On a small cleaning robot, the left drive wheel hangs on a swinging arm that is laid into the chassis from above, and a cover has to hold it there, limit its travel, anchor its spring and support the robot's deck. From the middle of the raised wheel (70 mm across, 20 wide; x outward, y back, z up), the chassis ends at z 0, with screw bosses at (3.5, -86), (41.3, 12) and (-1, 45.6); the arm's pivot lies at y -60.3, z 0, on a 32.1 mm sleeve at x 3.5 to 11.5 and an 8 mm stub at x 31.5 to 35.5, and its body between them is 38.4 high. The arm drops 30 degrees; a lever on it, 8 mm deep and 3 thick, stands up at x 28 and is pulled back by a spring at z 37 with 13 N, anchored at y 15; the deck is screwed on at x -1, y ±26, z 54, the bumper's end slides over a point at x 35.5, z 60, and 100,000 are needed a year.

The arm has to go in from above, so its two bearings are split at the chassis rim, and this cover forms their upper halves, 32.5 and 8.4 mm in bore. Three screws then close bearings and wheel well at once. ABS will do for these slow, small movements, and the whole piece is drawn upward.

The roof over the wheel leaves 2 mm above the tyre. The lower roof over the arm has a pad that stops the arm when it is fully up. The lever comes through a slot in that roof, and the slot's rear end stops it at a drop of 30 degrees.

The spring hooks into a hollow post, 8 mm across. With 13 N about 15 mm above the roof, its root sees some 4 MPa, low enough not to creep away. Two bosses carry the deck, and a thin upright rib guides the bumper's end.

The model, in build123d:

```python
"""Left fender. The origin lies on the floor under the robot's middle; the middle of the raised wheel is at (113, 0, 35)."""

import math
from functools import cache
from build123d import *

DRAFT = 0.6
WALL = 2
PILOT, CLEAR, BOSS = 2.3, 3.2, 6.2  # for 2.9 thread-forming screws
SIDES = (1, -1)
DECK_Z = 89
TOP_R = 144
HEIGHT = 98
DECK_SCREWS = [(s * 112, y) for s in SIDES for y in (-26, 26)]
RIM_Z = 35
MODULE = 0.6
PINION = 14
WHEEL_TEETH = 53
STAGE = MODULE * (PINION + WHEEL_TEETH) / 2
ARM = 3 * STAGE  # from the arm's pivot to the wheel's axle: three gear stages, 54 : 1
CASE_R = 19.2
CASE_DEPTH = 18
WHEEL_R, WHEEL_W, CASE_X, WHEEL_DROP, LEVER = 35, 20, 124.5, 30, 37
SPRING_X, SPRING_POST_Y = CASE_X + CASE_DEPTH - 1.5, 15
FENDER_SCREWS = [(116.5, -86), (154.3, 12), (112, 45.6)]
FENDER_TOP, ARM_ROOF = 74, WHEEL_R + CASE_R


def polar(r, angle, at=(0, 0)):
    return (at[0] + r * math.cos(math.radians(angle)), at[1] + r * math.sin(math.radians(angle)))


def tan(angle):
    return math.tan(math.radians(angle))


def point(u, v, level, along):
    """Outlines lie in x, y for features along z; in x, z along y; in y, z along x."""
    return Vector(*{"z": (u, v, level), "y": (u, level, v), "x": (level, u, v)}[along])


def poly(*corners, r=0):
    """An outline through corners (u, v) or (u, v, radius). Called with a growth, it gives its lines and arcs."""
    spots = [Vector(*c[:2]) for c in corners]
    hand = math.copysign(1, sum(a.cross(b).Z for a, b in zip(spots, spots[1:] + spots[:1])))

    def runs(grow):
        bends = []
        for k, at in enumerate(spots):
            a, b = (at - spots[k - 1]).normalized(), (spots[(k + 1) % len(spots)] - at).normalized()
            turn = math.atan2(a.cross(b).Z, a.dot(b))
            out = Vector(a.Y + b.Y, -a.X - b.X).normalized() * hand
            at = at + out * (grow / math.cos(turn / 2))
            radius, way = corners[k][2] if len(corners[k]) > 2 else r, math.copysign(1, turn * hand)
            radius = max(radius + way * grow, 0.2) if radius else 0
            leg = radius * abs(math.tan(turn / 2))
            bends.append((at - a * leg, at - out * (way * radius * (1 / math.cos(turn / 2) - 1)), at + b * leg) if radius else (at,))
        return [run for k, bend in enumerate(bends) for run in ((bends[k - 1][-1], bend[0]), bend) if len(run) > 1]
    return runs


def rect(u0, u1, v0, v1, r=0):
    (u0, u1), (v0, v1) = sorted((u0, u1)), sorted((v0, v1))
    return poly((u0, v0), (u1, v0), (u1, v1), (u0, v1), r=r)


def about(u, v, wide, high, r=0):
    return rect(u - wide / 2, u + wide / 2, v - high / 2, v + high / 2, r)


def disc(u, v, d):
    return lambda grow: [(Vector(u, v), d / 2 + grow)]


def belt(*wheels):
    """The outline of a belt round circles (u, v, radius), counter-clockwise."""
    def runs(grow):
        ways = [math.degrees(math.atan2(b[1] - a[1], b[0] - a[0]) - math.acos((a[2] - b[2]) / math.dist(a[:2], b[:2]))) for a, b in zip(wheels, wheels[1:] + wheels[:1])]
        arcs = [[Vector(*polar(w[2] + grow, ways[k - 1] + f * ((ways[k] - ways[k - 1]) % 360), w)) for f in (0, 0.5, 1)] for k, w in enumerate(wheels)]
        return [run for k, arc in enumerate(arcs) for run in ((arcs[k - 1][-1], arc[0]), arc)]
    return runs


def wire(outline, level, grow=0, along="z"):
    at, runs = lambda p: point(p.X, p.Y, level, along), outline(grow)
    if not isinstance(runs[0][1], Vector):
        return Wire.make_circle(runs[0][1], Plane(at(runs[0][0]), x_dir=point(1, 0, 0, along), z_dir=point(0, 0, 1, along)))
    return Wire([(Edge.make_line if len(run) == 2 else Edge.make_three_point_arc)(*map(at, run)) for run in runs])


def prism(outline, a, b, along="z", grow=0, draft=DRAFT, to=None, edge=0, slope=None):
    """The outline, from level a to level b, narrowing by the draft or into the outline `to`.
    slope (rate, v) leans the end, which lies at b where it passes v; edge rounds the end."""
    way = math.copysign(1, b - a)
    end = b + way * 40 * bool(slope and not to)
    if to or draft:
        body = Solid.make_loft([wire(outline, a, grow, along), wire(to or outline, end, grow - (0 if to else abs(end - a) * tan(draft)), along)], True)
    else:
        body = Solid.extrude(Face(wire(outline, a, grow, along)), point(0, 0, end - a, along))
    out = point(0, -slope[0] if slope else 0, 1, along).normalized() * way
    if slope:
        body = body.split(Plane(point(0, slope[1], b, along), z_dir=out), Keep.BOTTOM)
    if edge:
        body = body.fillet(edge, max(body.faces().filter_by(GeomType.PLANE), key=lambda f: f.normal_at().dot(out)).edges())
    return body


def rod(u, v, d, a, b, along="z"):
    return prism(disc(u, v, d), a, b, along, draft=0)


def pad(outlines, *levels, **how):
    add([prism(o, *levels, **how) for o in (outlines if isinstance(outlines, list) else [outlines])])


def pocket(outlines, *levels, **how):
    add([prism(o, *levels, **how) for o in (outlines if isinstance(outlines, list) else [outlines])], mode=Mode.SUBTRACT)


def rib(outline, foot, tip, along="z"):
    """A rib or boss that has this outline at its tip."""
    return prism(outline, foot, tip, along, grow=abs(tip - foot) * tan(DRAFT))


def bosses(spots, d, foot, tip, along="z"):
    add([rib(disc(*s, d), foot, tip, along) for s in spots])


def holes(spots, d, a, b, along="z"):
    add([rod(*s, d, a, b, along) for s in spots], mode=Mode.SUBTRACT)


def pilots(spots, d, mouth, end, along="z"):
    """Deep holes, with draft for their core pins."""
    pocket([disc(*s, d) for s in spots], mouth, end, along, grow=0.03)


def ribs(outlines, foot, tip, along="z"):
    add([rib(o, foot, tip, along) for o in (outlines if isinstance(outlines, list) else [outlines])])


def well_outlines(side):
    """The room for a wheel, and for its arm with a saddle at the pivot."""
    wheel, cover, front, back = CASE_X - 1.5 - WHEEL_W, CASE_X + CASE_DEPTH + WALL, -ARM - CASE_R - 0.7, CASE_R + 1.5
    arm = [(CASE_X - 0.6, front, 1), (cover + 2.2, front, 1), (cover + 2.2, -ARM - 10), (cover + 0.3, -ARM - 7), (cover + 0.3, -ARM + 7), (cover + 2.2, -ARM + 10), (cover + 2.2, back, 1), (CASE_X - 0.6, back, 1)]
    return rect(side * (wheel - 2), side * (CASE_X + 2), -38, 38, 2), poly(*[(side * c[0], *c[1:]) for c in arm])


def trunnions(side):
    return [rod(-ARM, WHEEL_R, 32.5, side * (CASE_X - 6), side * CASE_X, "x"), rod(-ARM, WHEEL_R, 8.4, side * (CASE_X + CASE_DEPTH), side * (CASE_X + CASE_DEPTH + 9), "x")]


def dropped_lever_y(z):
    """The back of the spring's lever at this height, with the wheel right down."""
    return -ARM + (z - WHEEL_R) * tan(WHEEL_DROP) + 4 / math.cos(math.radians(WHEEL_DROP))


@cache
def make_left_fender():
    """Closes the arm's two saddles, and carries its stops, its spring and the deck."""
    wheel, arm = well_outlines(1)
    with BuildPart() as fender:
        pad(wheel, RIM_Z, FENDER_TOP, grow=2.4)
        pad(arm, RIM_Z, ARM_ROOF + 2.6, grow=2.7)
        pad([belt((*s, 3.6), (*polar(6, a, s), 3.6)) for s, a in zip(FENDER_SCREWS, (35, 180, -90))], RIM_Z, RIM_Z + WALL, draft=0)
        bosses([(x, y) for x, y in DECK_SCREWS if x > 0], BOSS, FENDER_TOP - 1, DECK_Z)
        ribs(about(TOP_R + 4.5, 0, 1.4, 8), RIM_Z, HEIGHT - 2.9)  # the bumper's end slides on this
        bosses([(SPRING_X, SPRING_POST_Y + 4.1)], 8, ARM_ROOF + 1, WHEEL_R + LEVER + 2)
        pilots([(SPRING_X, SPRING_POST_Y + 4.1)], 4.6, WHEEL_R + LEVER + 2, ARM_ROOF + 2.6)  # the spring's hook goes into this
        pocket(wheel, RIM_Z, FENDER_TOP - WALL, grow=0.2)
        pocket(arm, RIM_Z, ARM_ROOF + 0.3, grow=0.2)
        pad(about(CASE_X + CASE_DEPTH - 1.2, -8, 2, 8), ARM_ROOF + 1, ARM_ROOF, draft=0)
        add(trunnions(1), mode=Mode.SUBTRACT)
        pocket(rect(SPRING_X - 2.2, SPRING_X + 2.2, -ARM - 6, dropped_lever_y(ARM_ROOF + 2.6)), ARM_ROOF, ARM_ROOF + 3, draft=0)
        holes(FENDER_SCREWS, CLEAR, RIM_Z, RIM_Z + WALL)
        pilots([(x, y) for x, y in DECK_SCREWS if x > 0], PILOT, DECK_Z, FENDER_TOP)
    return fender.part


result = make_left_fender()
```
